The bed of a hand tile cutter carries the tile, the posts of an overhead rail and a tile stop. 10,000 a year.

Datum: middle of the length, on the centreline, at deck level; x lengthwise, sizes in mm.
- The tile breaks over a narrow line along the centre, 0.5 above two 5.5 thick pads. The stop bridges that line with a passage 4 wide at its top and 6.4 high, and the post supports with notches 7 wide at the deck and 9 high.
- Post supports: M6 screws at x ±374, y ±21; 5 mm pegs, 2.5 long, at x ±397.5, y ±21.
- Stop: M6 screws at x 340.5, y ±51; the same pegs at x 354, y ±78.
- All M6 screws have nuts on 18 mm washers below.
- End feet have a room 182.4 wide and 22.7 deep for the bed, and hold it 6.5 off the floor. Their 3.5 mm tapping screws enter from below, 7 from each end, at y ±82. Length over the bed: 812.
- Load: 1,500 N down at mid-length, reacted near the ends (824 apart).
- Wet slurry and grit; carried by hand.

One constant section does nearly everything here, so I extrude it in 6063-T6, saw it to 812 mm, drill it in a jig and anodise it against slurry.

The breaking line is a ridge in the same section, 3 mm wide and 6 mm high: 0.5 mm above the pads, and free in the stop's passage and the post supports' notches. The deck is 3 mm thick. Three ribs under it, at the centre and 36 mm to each side, end in 11 mm wide feet. With the inturned side flanges, these put metal far below the deck. The section comes to about 63,000 mm⁴, so 1,500 × 824 / 4 = 309 Nm gives about 75 MPa and 4 mm of sag, less than the 6.5 mm under the bed.

The ribs leave room for the 18 mm washers at y 21 and 51. The side flanges take the feet's screws in 2.8 mm pilot holes. Peg holes are 5.2 mm, and the deck is thicker than the pegs are long.

CAD program (FreeCAD, mm):

```python
"""Base. Its origin is on the floor, 29 mm below the deck's top."""

import FreeCAD as App
import Part
from FreeCAD import Vector

SIDES = (-1, 1)
M6_CLEAR = 6.6
PEG_HOLE = 5.2
BASE_L, BASE_HALF, BASE_Z, DECK_Z = 812, 91, 6.5, 29
DECK_T, BASE_WALL, RIDGE_W, RIDGE_H = 3, 2.6, 3, 6
BASE_SIDE = [(85.5, DECK_Z), (89.5, 26), (89.5, 22.5), (86.5, 21), (86.5, 18), (BASE_HALF, 15.5), (BASE_HALF, BASE_Z)]
BASE_RIBS, RIB_FOOT, SIDE_FOOT = (-36, 0, 36), 11, 75
BASE_INSIDE = [(83.5, DECK_Z - DECK_T), (83.5, 16.5), (BASE_HALF - BASE_WALL, 14), (BASE_HALF - BASE_WALL, BASE_Z + BASE_WALL), (SIDE_FOOT, BASE_Z + BASE_WALL), (SIDE_FOOT, BASE_Z)]
CAP_SCREW = (7, 82)
CAP_PILOT = 2.8
RISER_X = 384
RISER_PEG_X = 13.5
POST_SCREW_X = 374
POST_SCREW_Y = 21
FENCE_X = 340.5
FENCE_SCREW_Y = 51
FENCE_PEGS = [(13.5, side * 78) for side in SIDES]


def mirrored(corners):
    """The corners of one half, and their mirror images."""
    return corners + [(-x, *rest) for x, *rest in reversed(corners)]


def prism(corners):
    points = [Vector(-BASE_L / 2, y, z) for y, z in corners]
    wire = Part.makePolygon(points + points[:1])
    return Part.Face(wire).extrude(Vector(BASE_L, 0, 0))


def bar(y, z, width, height):
    return Part.makeBox(BASE_L, width, height, Vector(-BASE_L / 2, y - width / 2, z))


def base_profile():
    inside = prism(mirrored(BASE_INSIDE))
    ribs = [bar(y, BASE_Z, RIDGE_W, DECK_Z - BASE_Z) for y in BASE_RIBS]
    feet = [bar(y, BASE_Z, RIB_FOOT, BASE_WALL) for y in BASE_RIBS]
    ridge = bar(0, DECK_Z, RIDGE_W, RIDGE_H)
    body = prism(mirrored(BASE_SIDE)).cut(inside).multiFuse(ribs + feet + [ridge]).removeSplitter()
    edges = [
        e for e in body.Edges
        if e.BoundBox.XLength > 1
        and (abs(e.CenterOfMass.y) > RIDGE_W or abs(e.CenterOfMass.z - DECK_Z) > 0.1)
    ]
    return body.makeFillet(0.6, edges)


def holes(points, z, diameter, depth):
    return [Part.makeCylinder(diameter / 2, depth, Vector(x, y, z - depth)) for x, y in points]


POST_SCREWS = [(end * POST_SCREW_X, side * POST_SCREW_Y) for end in SIDES for side in SIDES]
FENCE_SCREWS = [(FENCE_X, side * FENCE_SCREW_Y) for side in SIDES]
RISER_PEGS = [(RISER_PEG_X, side * POST_SCREW_Y) for side in SIDES]
PEG_HOLES = [(end * (RISER_X + x), y) for end in SIDES for x, y in RISER_PEGS] + [(FENCE_X + x, y) for x, y in FENCE_PEGS]
CAP_SCREWS = [(end * (BASE_L / 2 - CAP_SCREW[0]), side * CAP_SCREW[1]) for end in SIDES for side in SIDES]

result = base_profile().cut(
    holes(POST_SCREWS + FENCE_SCREWS, DECK_Z, M6_CLEAR, 2 * DECK_T)
    + holes(PEG_HOLES, DECK_Z, PEG_HOLE, 2 * DECK_T)
    + holes(CAP_SCREWS, BASE_Z + BASE_WALL, CAP_PILOT, 2 * BASE_WALL)
)
Part.show(result)
```
